Job: carry the load of a brush head from a pin boss into the hood. A pair of these stands at each of two bosses, so 120 are needed a year.

Origin at the drums' axis, u forward, v up.

- Boss: 40 across, 38.5 long, at u = −220, v = −25. It is pinned in a fork 40 wide and doesn't turn there, as a third pin higher up holds the head. The pair must stay within the boss's length.
- Hood side: a bent foot plate. Its rear face is upright at u = −185 from v = −107 to 61, then leans forward at 52 degrees to the horizontal, up to u = −82, v = 193.
- The arm's nose is at u = −270 and must not be touched.
- Load: 3.1 kN in any direction in the pin's plane on each boss.
- The hood's sheet is thin, so the load must be spread along the foot.
- Silt, stones and sewage water.

The load lies in one plane, so a flat plate on edge is the stiffest way to carry it. I cut it on the laser from 8 mm 304. One edge follows the foot's upright and its slope, so that the weld runs for about 320 mm and no single spot of the hood takes the pull.

Round the boss the plate has a 30 mm radius and a 40.3 hole, which leaves 0.3 of play for fitting before welding. Beside the hole there is 19.7 × 8 = 158 mm² of metal. With half of 3.1 kN on each rib, that is 10 MPa. The eye reaches back to u = −250, 20 clear of the arm.

From there the outer edge runs up the slope and tapers to 16 mm at the top, where little load is left. The boss is welded into the hole, so the pair and the boss become one stiff box.

The model, in build123d:

```python
"""Hood rib."""

import math
from build123d import *

WELD_GAP = 0.3  # play of a tube or boss in the hole that it is welded into


def polar(radius, angle, centre=(0, 0)):
    return (centre[0] + radius * math.cos(math.radians(angle)), centre[1] + radius * math.sin(math.radians(angle)))


PIVOT = (608, 282)
ARM_SLOPE = 3
BOSS_D = 40
LOWER_PIN = (491, -66)
UPPER_PIN = (475, 75)


def on_arm(u, v, lift=0):
    """A point of the arm as (x, z)."""
    return polar(math.hypot(u, v), math.degrees(math.atan2(v, u)) - ARM_SLOPE + lift, PIVOT)


DRUM_AT = (1315, 215)
HOOD_T = 4
HOOD_BACK = -175
HOOD_TOP = 183
HOOD_KNEE = 58
HOOD_HEEL = -135
HOOD_SLOPE = 52
HOOD_FRONT = 15
HOOD = [(HOOD_FRONT, HOOD_TOP), (HOOD_BACK + (HOOD_TOP - HOOD_KNEE) / math.tan(math.radians(HOOD_SLOPE)), HOOD_TOP), (HOOD_BACK, HOOD_KNEE), (HOOD_BACK, HOOD_HEEL)]  # its inner face
RIB_T = 8
FOOT_T = 6
FOOT_DOWN = 166
HEAD_PINS = [tuple(a - b for a, b in zip(on_arm(*pin), DRUM_AT)) for pin in (LOWER_PIN, UPPER_PIN)]


def shifted(points, by):
    """The line that runs beside these points, on their right hand."""
    ways = [(Vector(b) - Vector(a)).normalized() for a, b in zip(points, points[1:])]
    sides = [Vector(w.Y, -w.X) for w in ways]
    mitres = [sides[0], *((a + b) / (1 + a.dot(b)) for a, b in zip(sides, sides[1:])), sides[-1]]
    return [(p[0] + m.X * by, p[1] + m.Y * by) for p, m in zip(points, mitres)]


def outline(corners):
    """A flat shape from its corners (x, y) or (x, y, radius)."""
    with BuildSketch(mode=Mode.PRIVATE) as shape:
        with BuildLine():
            Polyline(*[p[:2] for p in corners], close=True)
        make_face()
        for p in corners:
            if len(p) > 2:
                fillet(shape.vertices().sort_by_distance((p[0], p[1], 0))[0], p[2])
    face = shape.sketch.face()
    return face if face.normal_at().Z > 0 else -face


def discs(points, d, mode=Mode.ADD):
    with Locations(*points):
        Circle(d / 2, mode=mode)


FOOT_OUT = shifted(HOOD, HOOD_T + FOOT_T)


def on_hood(line, up):
    """The point so far up the hood's slope from its knee, or down its back, on a line that follows the hood."""
    return polar(abs(up), HOOD_SLOPE if up > 0 else -90, line[2])


pin, top, low = HEAD_PINS[0], polar(-6, HOOD_SLOPE, FOOT_OUT[1]), on_hood(FOOT_OUT, 4 - FOOT_DOWN)
with BuildPart() as piece:
    with BuildSketch():
        discs([pin], 60)
        add(outline([low, FOOT_OUT[2], top, (*polar(16, HOOD_SLOPE + 90, top), 6), (-214, 68, 80), polar(30, 165, pin), polar(30, -115, pin)]))
        discs([pin], BOSS_D + WELD_GAP, Mode.SUBTRACT)
    extrude(amount=RIB_T)

result = piece.part
```
